The encoders of a welding robot keep their turn counts from two AA lithium cells on a small card. The card should come out of its connector box together with the cover you are to design.

- The opening in the box's side is 104 × 62. All positions are from its centre.
- Six M4 threads surround it, at −48, 0 and 48 along the length and ±39 across. They are press-in nuts, open to the inside of the box.
- The flat of the wall is 119 × 102.
- A 1 mm rubber gasket lies between wall and cover.
- The card stands on four M3 standoffs on a 90 × 46 rectangle, on the inside.
- The only load is the card with its cells and the gasket's pressure.
- IP54, welding shop; opened by hand for each battery change.
- Number needed: 300 a year.

A flat plate does this job, since the wall it closes is flat and the card brings its own standoffs. It is laser-cut from 2 mm DC01, tumbled so that the edges are safe to handle, and powder coated.

At 118 × 94 it overlaps the opening by 7 at the ends and 16 along both long sides. The six screws lie in the middle of those wider bands, 8 from the opening and 8 from the edge, so the gasket is continuous inside them. Their holes are 4.5 mm. Water could still creep along their threads, which open into the box, so each of the six needs a sealing washer under its head.

Four 3.4 mm holes on 90 × 46 take the card's screws from outside. These holes lie within the gasket's ring, so each needs a sealing washer under its head. The corners are rounded to 6 mm.

CAD program (build123d, mm):

```python
"""Battery hatch."""

from build123d import *

CLEAR = {3: 3.4, 4: 4.5, 5: 5.5, 6: 6.6, 8: 9, 10: 11, 12: 13.5, 16: 18}


def corners(w, h, x=0, y=0):
    return [(x + i * w / 2, y + j * h / 2) for i, j in ((1, 1), (-1, 1), (-1, -1), (1, -1))]


BOX_T = 2
CARD_HOLES = (90, 46)
HATCH, HATCH_OPENING, HATCH_SCREWS = (118, 94), (104, 62), [(x, y) for x in (-48, 0, 48) for y in (39, -39)]


def polygon(points, radius=0):
    with BuildSketch() as outline:
        Polygon(*(points if sum(a[0] * b[1] - a[1] * b[0] for a, b in zip(points, points[1:] + points[:1])) > 0 else points[::-1]), align=None)
        if radius:
            fillet(outline.vertices(), radius)
    return outline.sketch


def pad(w, h, r, x=0, y=0):
    return polygon(corners(w, h, x, y), r)


def prism(outline, at, height, mode=Mode.ADD):
    return extrude(at * outline, height, dir=at.z_dir, mode=mode)


def hatch_outline(gasket=False):
    with BuildSketch() as outline:
        add(pad(*HATCH, 6))
        with Locations(*HATCH_SCREWS):
            Circle(CLEAR[4] / 2, mode=Mode.SUBTRACT)
        if gasket:
            add(pad(*HATCH_OPENING, 3), mode=Mode.SUBTRACT)
        else:
            with Locations(*corners(*CARD_HOLES)):
                Circle(CLEAR[3] / 2, mode=Mode.SUBTRACT)
    return outline.sketch


with BuildPart() as hatch:
    prism(hatch_outline(), Plane.XY, BOX_T)

result = hatch.part
```
